The toggle drive of a vacuum valve has five pivots of one size, which makes 2,000 pins a year. At each, two plates 3.42 mm thick with 8 mm reamed eyes form a fork 16.4 mm wide overall. Between them turns an eye with a bronze bush, 8 mm bore and 9.3 mm long. Both plates of a fork always move together. In use no pin carries more than the actuator's full push of 3.1 kN, from 7 bar on a 75 mm piston; the motion is a slow swing, 40,000 times between overhauls. The pivots run dry in ultra-high vacuum and are baked at up to 250 °C, so lubricants, platings and trapped gas are ruled out. A DIN 6799 retaining ring of size 6, 0.7 mm thick, holds the free end, and the joint must come apart for service.

A pin free to turn in the steel eyes would rub steel on steel, which galls when dry. So the pin is pressed into one plate and can turn only in the bronze. Under the head it measures 8.04 mm over 3.12 mm and tapers off within the plate's 3.42 mm; the rest is 7.92 mm, which passes the bush and the far eye.

At 3.1 kN the shear is 3,100 / (2 × 49.3) = 31 MPa. Bending between the plates gives about 132 MPa, and the bush carries 3,100 / (8 × 9.3) = 42 MPa. Plain 316L, which yields at 170 MPa or more when cold, is enough. At 250 °C that falls to about 120 MPa, but in the bake the valve stands still with its piston against a stop, which takes the push off the pins.

An 11 mm head, 1.5 mm high, stops the pin at one side. The ring's groove, 6 mm in diameter and 0.75 mm wide, starts 16.5 mm from the head, so the fork is held with 0.1 mm to spare and is not clamped. The pin is turned from bar, grooved and parted off in one set-up.

The part in OpenSCAD (millimetres):

```openscad
// Pivot pin. Pressed into the eye under its head, so that it turns only in the bronze bush.

$fn = 96;

BUSH_PLAY = 0.08;
LINK_T = 3.42;
PIN_D = 8;
PIN_HEAD = [11, 1.5];
FORK_W = 16.4;
CLIP_GROOVE = 6;
CLIP_SLOT = 0.75;
PIN_END = 1.2;

// The points of a groove in a rising half section.
function groove(radius, root_d, start, width) = [
    [radius, start],
    [root_d / 2, start],
    [root_d / 2, start + width],
    [radius, start + width]
];

// The end of a pin's half section, with the groove for a DIN 6799 clip.
function clip_end(radius, start) =
    let (end = start + CLIP_SLOT + PIN_END)
    concat(
        groove(radius, CLIP_GROOVE, start, CLIP_SLOT),
        [[radius, end - 0.3], [radius - 0.3, end], [0, end]]
    );

// Revolves a half section of [radius, z] points about z.
module turned(points) {
    rotate_extrude()
        polygon(points);
}

r = (PIN_D - BUSH_PLAY) / 2;
seat = PIN_D / 2 + 0.02;
head = PIN_HEAD[0] / 2;
high = PIN_HEAD[1];

turned(concat(
    [
        [0, -high],
        [head, -high],
        [head, 0],
        [seat, 0],
        [seat, LINK_T - 0.3],
        [r, LINK_T]
    ],
    clip_end(r, FORK_W + 0.1)
));
```
